- Turns a quadcopter's rotor shaft and passes the rotor's lift, up to 0.6 N, from the shaft to the bearing above.
- Datum: a 2.5 mm shoulder on the shaft, z up. Above it the shaft has a knurl 2.08 to 2.12 across and 3.65 long.
- Bearing: bush 4 outside and 2 bore, lower face at z 4.4, in a boss 5.9 across that ends level with it. Leave 0.15 of play.
- Pinion: acetal, 11 teeth, module 0.4, 20 degrees, profile shift +0.3, z 2.3 to 5.9; centres 13.26 apart, within 0.1. Ratio 5 to 1.
- Room: radius 11.8, under a ceiling at z 6.4; beyond radius 8 a motor sleeve reaches up to z 2.1.
- 6.9 mN m, up to 6,100 rpm.
- 400,000 a year.

The bearing sits right in the wheel's way, so the wheel is a dish. Its 0.9 mm web lies at the bottom of the teeth, and the bearing's boss reaches into the hollow above, with 0.35 mm to spare in flight. That saves height.

The ratio asks for 55 teeth. A shift of -0.3 answers the pinion's, and the tips come to 22.6 mm, inside the room. The teeth are 2.6 mm wide, from z 3.0 to 5.6, within the pinion's length even when the shaft floats.

I mould it in PA6, which wears little against acetal. The tooth force is 6.9 / 11 = 0.63 N, about 2 MPa at the root.

The hub runs from the shoulder to z 4.25 and bears on the bush with its 3.8 mm end. Its 2.0 mm bore is pressed on the knurl. Six holes lighten the web, and the gate feeds the hub, so the rim fills evenly.

CAD program (build123d, mm):

```python
"""Main gear. The shaft's shoulder, z 0 in the brief, lies at z 2 here."""

import math
from build123d import *

MODULE = 0.4
WHEEL_TEETH = 55
SHIFT = 0.3
BACKLASH = 0.08
BUSH_D = 4
BUSH_BORE = 2
TOP_BUSH_Z = 6.4
END_FLOAT = 0.3
WHEEL_HUB_Z, WHEEL_HUB_TOP, WHEEL_HUB_D = 2, TOP_BUSH_Z - END_FLOAT / 2, 4.4
WHEEL_Z, WHEEL_FACE, WHEEL_WEB, WHEEL_RIM_R = 5, 2.6, 0.9, 9.6


def post(d, z0, z1, taper=1):
    """A round boss or core pin, d across at z1 and wider toward z0."""
    with BuildPart() as body:
        with BuildSketch(Plane.XY.offset(z1)):
            Circle(d / 2)
        extrude(amount=z0 - z1, taper=-taper)
    return body.part


def turned(profile):
    """A body of revolution about z from (radius, z) corners."""
    with BuildPart() as body:
        with BuildSketch(Plane.XZ):
            Polygon(*profile, align=None)
        revolve(axis=Axis.Z)
    return body.part


def gear_outline(teeth, shift, phase):
    """Involute teeth, 20 degrees; the first tooth's middle lies at phase."""
    pressure, pitch = math.radians(20), MODULE * teeth / 2
    base, tip, root = pitch * math.cos(pressure), pitch + MODULE * (1 + shift), pitch - MODULE * (1.25 - shift)
    involute = lambda a: math.tan(a) - a
    thickness = MODULE * (math.pi / 2 + 2 * shift * math.tan(pressure)) - BACKLASH / 2
    half = lambda r: thickness / (2 * pitch) + involute(pressure) - involute(math.acos(min(base / r, 1)))
    at = lambda r, a: (r * math.cos(a), r * math.sin(a))
    start, step = max(base, root), 2 * math.pi / teeth
    radii = [start + (tip - start) * k / 4 for k in range(5)]
    with BuildSketch() as outline:
        with BuildLine():
            for k in range(teeth):
                middle = math.radians(phase) + k * step
                for side in (-1, 1):
                    Spline(*[at(r, middle + side * half(r)) for r in radii])
                    if root < start:
                        Line(at(root, middle + side * half(start)), at(start, middle + side * half(start)))
                ThreePointArc(at(tip, middle - half(tip)), at(tip, middle), at(tip, middle + half(tip)))
                ThreePointArc(at(root, middle + half(start)), at(root, middle + step / 2), at(root, middle + step - half(start)))
        make_face()
    return outline.sketch


with BuildPart() as gear:
    with BuildSketch(Plane.XY.offset(WHEEL_Z)):
        add(gear_outline(WHEEL_TEETH, -SHIFT, 180 / WHEEL_TEETH))
        with PolarLocations(6.2, 6):
            Circle(2.3, mode=Mode.SUBTRACT)
    extrude(amount=WHEEL_FACE)
    add(post(2 * WHEEL_RIM_R, WHEEL_Z + WHEEL_FACE, WHEEL_Z + WHEEL_WEB, 3), mode=Mode.SUBTRACT)
    add(post(WHEEL_HUB_D, WHEEL_Z, WHEEL_HUB_Z))
    add(post(BUSH_D - 0.2, WHEEL_Z, WHEEL_HUB_TOP))
    r = BUSH_BORE / 2
    add(turned([(0, WHEEL_HUB_Z), (r + 0.12, WHEEL_HUB_Z), (r, WHEEL_HUB_Z + 0.3), (r, WHEEL_HUB_TOP), (0, WHEEL_HUB_TOP)]), mode=Mode.SUBTRACT)

result = gear.part
```
